Design the round wall of a rinsing and drying bowl. A rotor 349 mm across spins in it, counterclockwise seen from the door. Angles run counterclockwise from the right, lengths forward from the bowl's back wall.

- The front rim begins at 297; its bore is 384 and its neck 394 outside.
- The back wall is a flat disc, 394 across.
- A drain trough along the floor catches the swirling water. Its inner face starts at radius 192 at -110°, on a tangent, and its far edge comes back to the wall's outside at about -67°.
- Two spray manifolds lie outside, at 32° and 137°. Each holds ten nozzles at 47.4 to 276, 25.4 apart. Their 9.7 mm stems pass the wall, and their heads, 12.7 across flats, sit inside.

The rotor's weight does not rest on this wall, and the bowl is barely above room pressure. Deionised water and nitrogen touch it; heaters bring it to 82 °C. Nothing may corrode, welds included. We make 150 bowls a year.

With hardly any load, the wall can be thin sheet: 2.5 mm 316L, whose low carbon keeps the welds from rusting in deionised water. It is cut flat by laser, nozzle holes included, and then rolled. Drilling twenty holes in a finished curve would need a jig and leave burrs inside.

Rolled to a 384 bore, it continues the rim without a step and leaves 17.5 mm round the rotor. It is 297 long, from back wall to rim.

The wall is not a full ring. It covers 320° and is open from -110° to -70°. At -110° the trough carries on along the tangent, so the water runs straight into it. At -70° the edge stands about 3° ahead of the trough's weld and forms a lip that skims the water off the swirl.

The nozzle holes are 11 mm. That gives each stem 0.65 mm all round, and the nozzle's head still covers the hole.

The model, in CadQuery:

```python
"""Bowl shell. z = 0 at the bowl's back wall."""

from math import cos, radians, sin
import cadquery as cq


def polar(radius, angle):
    return (radius * cos(radians(angle)), radius * sin(radians(angle)))


BOWL_R = 192
BOWL_T = 2.5
RIM_LONG = 19
BOWL_DEEP = 316
SCOOP_START = -110
SCOOP_LIP = -70
RINSE_ANGLE, DRY_ANGLE = 32, 137
NOZZLES = [-40 - 25.4 * k for k in range(10)]
NOZZLE_HOLE = 11


def sector(radii, angles, ends):
    """Part of a ring about z."""
    inner, outer = radii
    start, end = angles
    middle = (start + end) / 2
    return (
        cq.Workplane("XY", origin=(0, 0, ends[0]))
        .moveTo(*polar(inner, start))
        .threePointArc(polar(inner, middle), polar(inner, end))
        .lineTo(*polar(outer, end))
        .threePointArc(polar(outer, middle), polar(outer, start))
        .close()
        .extrude(ends[1] - ends[0])
    )


result = sector((BOWL_R, BOWL_R + BOWL_T), (SCOOP_LIP, SCOOP_START + 360), (0, BOWL_DEEP - RIM_LONG))

for angle in (RINSE_ANGLE, DRY_ANGLE):
    plane = cq.Plane(
        origin=(*polar(BOWL_R - 1, angle), BOWL_DEEP),
        xDir=(0, 0, 1),
        normal=(*polar(1, angle), 0),
    )
    nozzles = (
        cq.Workplane(plane)
        .pushPoints([(z, 0) for z in NOZZLES])
        .circle(NOZZLE_HOLE / 2)
        .extrude(BOWL_T + 2)
    )
    result = result.cut(nozzles)
```
